On a floor robot, a tension spring pulls the swinging drying tool back to the middle, and this part anchors the spring's fixed end. It hangs from the flat underside of a steel arm. The spring's centreline runs level, 57.8 mm below that face, and pulls sideways with up to 170 N when the tool is fully swung. The spring's eye hangs on a shoulder screw with a 6 mm shoulder and an M5 thread 9.5 mm long, whose seat must lie 8.8 mm above the centreline. Dirty water splashes the place. One robot has one such anchor, so 120 are made a year.

The seat comes out 57.8 - 8.8 = 49 mm below the arm, so I need a short cantilever with a thread in its end. A bent tab would twist unless the spring pulled exactly in its plane. Round bar doesn't care about direction and needs only a saw cut and a tapped hole.

At the weld the spring's 170 N act on a lever of 57.8 mm, which is 9.8 N m. A 14 mm bar has a section modulus of 269 mm³, so it sees 36 MPa, low enough for a welded joint in S235 that is loaded at every bend. The 14 mm also leave 4.5 mm of wall round the M5 thread and a full seat for the shoulder. The hole is 16 deep, so the 9.5 mm thread never bottoms. The post is welded on and powder coated with the arm.

CAD program (FreeCAD, mm):

```python
"""Spring post. z is the height above the floor: the arm's underside lies at 194, the screw's seat at 145."""

import FreeCAD as App
import Part
from FreeCAD import Vector

PLATE = 6
ARM_TOP = 200
SWING_Z = 145

post = Part.makeCylinder(14 / 2, ARM_TOP - PLATE - SWING_Z, Vector(0, 0, SWING_Z))
post = post.cut(Part.makeCylinder(5 / 2, 16, Vector(0, 0, SWING_Z)))

result = post
Part.show(result)
```
